Two toothed discs side by side drive each track of a small robot, and this is the one nearer the motor. One turn must move 132 mm of track, whose links have a 9.45 mm pitch and an inner face 1.8 mm inside the pin line. The openings for the teeth are 3 mm wide across the track and about 5 mm long. Torque comes from a 12 mm round coupling with one flat, 5 mm from its axis. A tooth must stand on the centre line of that flat, so that both discs' teeth line up. Three M3 screws on an 11 mm radius, the first on the same line, join the discs through spacers. At worst one tooth takes the whole track pull of 38 N. Dust and grit get in; 4,000 are needed a year.

132 mm a turn at 9.45 mm pitch means 14 teeth, with the pins on a 21.2 mm radius. Between pins the chain's flats lie 20.7 mm from the axis. Less the 1.8 mm to the links' inner face that is 18.9, so I set the root circle at 18.85 mm.

The disc is 2 mm aluminium 5052, which leaves 0.5 mm each side in the 3 mm openings. It is flat, so a die pierces and blanks it in one pass. The teeth are 2.8 mm thick at the pin line, loose enough to enter the openings freely. Their flanks stay straight to about 22.4 mm and the tips reach 23.5 mm, so a loaded link doesn't ride up on the rounding.

At the root a tooth is 3.5 mm thick: 38 N × 2.4 mm on 4.2 mm³ is 22 MPa. The centre hole is a D, 12.15 mm across with its flat at 5.1 mm, which takes the torque and sets the angle. Three windows lighten the disc.

CAD program (CadQuery, mm):

```python
"""Inner sprocket disc."""

from math import acos, cos, degrees, hypot, radians, sin
import cadquery as cq

sheet = 2
m3_clear = 3.4
sprocket_teeth = 14
tooth_root_r, tooth_end_r, tooth_base, tooth_fillet = 18.85, 1.25, 3.8, 0.8
tooth_tip_r = 23.5
sprocket_bolt_r = 11
sprocket_window = [(9.8, -24), (15.6, -30), (16.4, -10), (16.4, 10), (15.6, 30), (9.8, 24), (9.4, 0)]  # radius, angle
coupling_d = 12
coupling_flat = 5
hub_play, flat_play = 0.15, 0.1  # in the discs' holes


def polar(r, angle, centre=(0, 0)):
    return centre[0] + r * cos(radians(angle)), centre[1] + r * sin(radians(angle))


def sprocket_tooth():
    """A round end and its tangents down into the disc."""
    base, end = (tooth_root_r - 1, 0), (tooth_tip_r - tooth_end_r, 0)
    lean = degrees(acos((tooth_base / 2 - tooth_end_r) / (end[0] - base[0])))
    return (
        cq.Workplane()
        .moveTo(*polar(tooth_base / 2, -lean, base))
        .lineTo(*polar(tooth_end_r, -lean, end))
        .threePointArc((tooth_tip_r, 0), polar(tooth_end_r, lean, end))
        .lineTo(*polar(tooth_base / 2, lean, base))
        .close()
        .extrude(sheet)
    )


def sprocket():
    disc = cq.Workplane().circle(tooth_root_r).extrude(sheet)
    tooth = sprocket_tooth()
    for i in range(sprocket_teeth):
        disc = disc.union(tooth.rotate((0, 0, 0), (0, 0, 1), i * 360 / sprocket_teeth))
    disc = (
        disc.edges("|Z")
        .filter(lambda e: abs(hypot(e.Center().x, e.Center().y) - tooth_root_r) < 0.01)
        .fillet(tooth_fillet)
    )

    window = (
        cq.Workplane()
        .polyline([polar(r, angle) for r, angle in sprocket_window])
        .close()
        .extrude(sheet)
        .edges("|Z")
        .fillet(0.8)
    )
    for angle in (60, 180, 300):
        disc = disc.cut(window.rotate((0, 0, 0), (0, 0, 1), angle))

    return (
        disc.faces(">Z")
        .workplane(origin=(0, 0, 0))
        .polarArray(sprocket_bolt_r, 0, 360, 3)
        .hole(m3_clear)
    )


def flatted_hole(d, flat):
    """The flat takes the torque from the coupling, and clocks the disc."""
    beyond = cq.Workplane().box(d, d, sheet, centered=(False, True, False)).translate((flat + flat_play, 0, 0))
    return cq.Workplane().circle((d + hub_play) / 2).extrude(sheet).cut(beyond)


result = sprocket().cut(flatted_hole(coupling_d, coupling_flat))
```
